The roller of a concrete-roughening robot turns in a ball bearing at each end, and cement slurry must not reach that bearing. This part holds bearing and seal in the side plate. Distances run along the axis from the plate's outer face, outward positive.

Requirements:
- The plate is 5 mm thick, with a 34 mm bore and three M3 threads on a 20.5 mm radius.
- The bearing is 28 mm outside and 8 mm wide. The shaft holds its inner face at -4.8, and its outer ring needs 0.2 mm of freedom toward the roller.
- The shaft seal is 28 mm outside and 5 mm wide, on a 15 mm land that ends at the bearing. It belongs on the roller's side.
- A plate that turns with the roller lies at -12. A pulley begins at +4.2, and its belt runs 41 mm across.
- Radial load: 35 N of weight and 110 N of belt pull.
- Forty are needed each year.

Between the turning plate at -12 and the pulley at +4.2 there are 16.2 mm for seal, bearing and flange. The housing runs from -11 to +3.5 and clears its neighbours by 1 and 0.7 mm.

Seal and bearing each have a 28 mm seat, entered from opposite sides, with a 1 mm shoulder between them. The bearing's side of that shoulder lies at -5, which gives the ring its 0.2 mm. Its 24 mm bore lets the 15 mm land through. The seal can't creep into the bearing, and each can be replaced from its own side.

It is turned from 6061. Spigot, flange and seal seat come from one chucking. The bearing's seat is cut in jaws bored to the spigot, so that it runs true to it. The spigot is 0.04 mm under the plate's bore and leaves 3 mm of wall round the seats. The three screws are countersunk, because pulley and belt run close over them.

CAD program (FreeCAD, mm):

```python
"""Bearing housing."""

import FreeCAD as App
import Part
from FreeCAD import Vector

CLEAR = {3: 3.4, 4: 4.5, 5: 5.5, 8: 9}
SINK = {3: 6.72, 4: 8.96}  # ISO 10642
LEAD_IN = 0.5
INNER = 175  # half the room between the side plates
ROLLER_BEARING = (12, 28, 8, 17.1)  # 6001: bore, outside, width, over the inner ring
SEAL_LAND = 15
ROLLER_SEAL = (SEAL_LAND, 28, 5)
PLATE_T = 5
PLATE_OUT = INNER + PLATE_T
HOUSING_D, HOUSING_FLANGE, HOUSING_FLANGE_T, HOUSING_SCREW_R = 34, 50, 3.5, 20.5
HOUSING_LIP, HOUSING_LIP_T = 24, 1  # the shoulder between seal and bearing
HOUSING_IN = INNER - HOUSING_LIP_T - ROLLER_SEAL[2]


def bore(d, deep):
    return Part.makeCylinder(d / 2, deep, Vector(0, 0, -deep))


def countersunk(d, deep, sunk=0):
    height = (SINK[d] - CLEAR[d]) / 2 + sunk
    cone = Part.makeCone(CLEAR[d] / 2, SINK[d] / 2 + sunk, height, Vector(0, 0, -height))
    return bore(CLEAR[d], deep).fuse(cone)


def turned(profile):
    """Revolves the closed (r, z) profile about z."""
    points = [Vector(r, 0, z) for r, z in profile]
    half = Part.Face(Part.makePolygon(points + points[:1]))
    return half.revolve(Vector(0, 0, 0), Vector(0, 0, 1), 360)


HOUSING_NOSE, HOUSING_FLOOR = HOUSING_IN - PLATE_OUT, INNER - PLATE_OUT
SPIGOT_PLAY = 0.04
HOUSING_R, HOUSING_SEAT = (HOUSING_D - SPIGOT_PLAY) / 2, ROLLER_BEARING[1] / 2
HOUSING_OUTSIDE = [(HOUSING_R - LEAD_IN, HOUSING_NOSE), (HOUSING_R, HOUSING_NOSE + LEAD_IN), (HOUSING_R, 0), (HOUSING_FLANGE / 2, 0), (HOUSING_FLANGE / 2, HOUSING_FLANGE_T)]
SEAL_SEAT = [(HOUSING_SEAT + LEAD_IN, HOUSING_NOSE), (HOUSING_SEAT, HOUSING_NOSE + 1), (HOUSING_SEAT, HOUSING_FLOOR - HOUSING_LIP_T), (HOUSING_LIP / 2, HOUSING_FLOOR - HOUSING_LIP_T)]
BEARING_SEAT = [(HOUSING_SEAT + LEAD_IN, HOUSING_FLANGE_T), (HOUSING_SEAT, HOUSING_FLANGE_T - LEAD_IN), (HOUSING_SEAT, HOUSING_FLOOR), (HOUSING_LIP / 2, HOUSING_FLOOR)]

housing = turned(HOUSING_OUTSIDE + BEARING_SEAT + SEAL_SEAT[::-1])
screw = countersunk(3, HOUSING_FLANGE_T).translated(Vector(HOUSING_SCREW_R, 0, HOUSING_FLANGE_T))
for i in range(3):
    housing = housing.cut(screw.rotated(Vector(0, 0, 0), Vector(0, 0, 1), i * 120))

result = housing
Part.show(result)
```
